- Floor of a relay cabinet that stands on a switchgear cell's steel roof; the cabinet weighs about 60 kg (estimate).
- Datum: centre line, front face and roof. The cabinet is 420 deep; its side sheets' inner faces are at ±448.
- The sides' 2 mm flanges turn 30 inward from ±450, at front and rear. The back sheet's rear face is 2 inside the cabinet's rear, and starts 6 up.
- The door's rim closes on the front face from 12 up.
- Roof bolts M8 at x ±300, y 70 and 350; they also earth the cabinet.
- M25 cable glands pass roof and floor at (170, 75), (250, 200), (360, 330) and (360, 380).
- A heater's M4 screws go into the roof's threads at (-165, 110) and (-35, 110).
- Indoors; 300 a year.

Resting on the roof, the floor needs little strength of its own. Its work is to close the cabinet, tie the sides together and line up with the roof's holes.

- **Sheet:** 2 mm DC01, 896 x 420, which fits between the sides.
- **Flanges:** front and rear edges turn up 25. The door's rim, 12 up, closes against the front one, and the back sheet stands just inside the rear one.
- **Corners:** notched 28 x 6, because the sides' flanges and their bends come down there.
- **Holes:** 9 for the M8 bolts and 25.4 for the glands. The heater's holes are 6.6 for M4, so its screws still find the roof's threads when the cabinet has settled on its bolts.

The laser cuts all holes in one setting, which keeps them true to the roof; two bends follow. The floor is powder coated with the welded cabinet, but the bolt seats stay bare, as the earth path runs through them.

The model, in CadQuery:

```python
"""Cabinet floor, drawn upside down: z = 0 is its underside on the roof, z points down, and x runs against the brief's x."""

import cadquery as cq

WIDTH = 900
SIDES = (-1, 1)
CLEAR = {3: 3.4, 4: 4.5, 5: 5.5, 6: 6.6, 8: 9, 10: 11, 12: 13.5, 16: 17.5}
SHEET_T = 2
RELAY_DEEP, RELAY_FLANGE, RELAY_LIP = 420, 30, 25
RELAY_BOLTS = [(s * 300, y) for s in SIDES for y in (70, 350)]
GLAND_HOLE, GLANDS, HOSE_GLAND = 25.4, [(360, 330), (360, 380)], (170, 75)  # gland hole M25
SWITCH_GLAND = (250, 200)
HEATER_AT = (-100, 110)
HEATER_SCREWS = 130

# sheet with its outer face on z = 0 and a lip folded toward -z at the front and back
inside = (
    cq.Workplane("XY", origin=(0, SHEET_T, -RELAY_LIP))
    .box(WIDTH, RELAY_DEEP - 2 * SHEET_T, RELAY_LIP - SHEET_T, centered=(True, False, False))
    .edges("|X and >Z")
    .fillet(SHEET_T)
)
part = (
    cq.Workplane("XY", origin=(0, 0, -RELAY_LIP))
    .box(WIDTH - 2 * SHEET_T, RELAY_DEEP, RELAY_LIP, centered=(True, False, False))
    .edges("|X and >Z")
    .fillet(2 * SHEET_T)
    .cut(inside)
)

# room for the sides' flanges
corners = (
    cq.Workplane("XY", origin=(0, RELAY_DEEP / 2, 0))
    .rarray(WIDTH, RELAY_DEEP, 2, 2)
    .rect(2 * RELAY_FLANGE, 6 * SHEET_T)
    .extrude(-RELAY_LIP)
)
part = part.cut(corners)

result = (
    part.faces(">Z")
    .workplane(origin=(0, 0, 0))
    .pushPoints(RELAY_BOLTS)
    .hole(CLEAR[8])
    .pushPoints([(-HEATER_AT[0] + s * HEATER_SCREWS / 2, HEATER_AT[1]) for s in SIDES])
    .hole(CLEAR[6])
    .pushPoints([(-x, y) for x, y in GLANDS + [HOSE_GLAND, SWITCH_GLAND]])
    .hole(GLAND_HOLE)
)
```
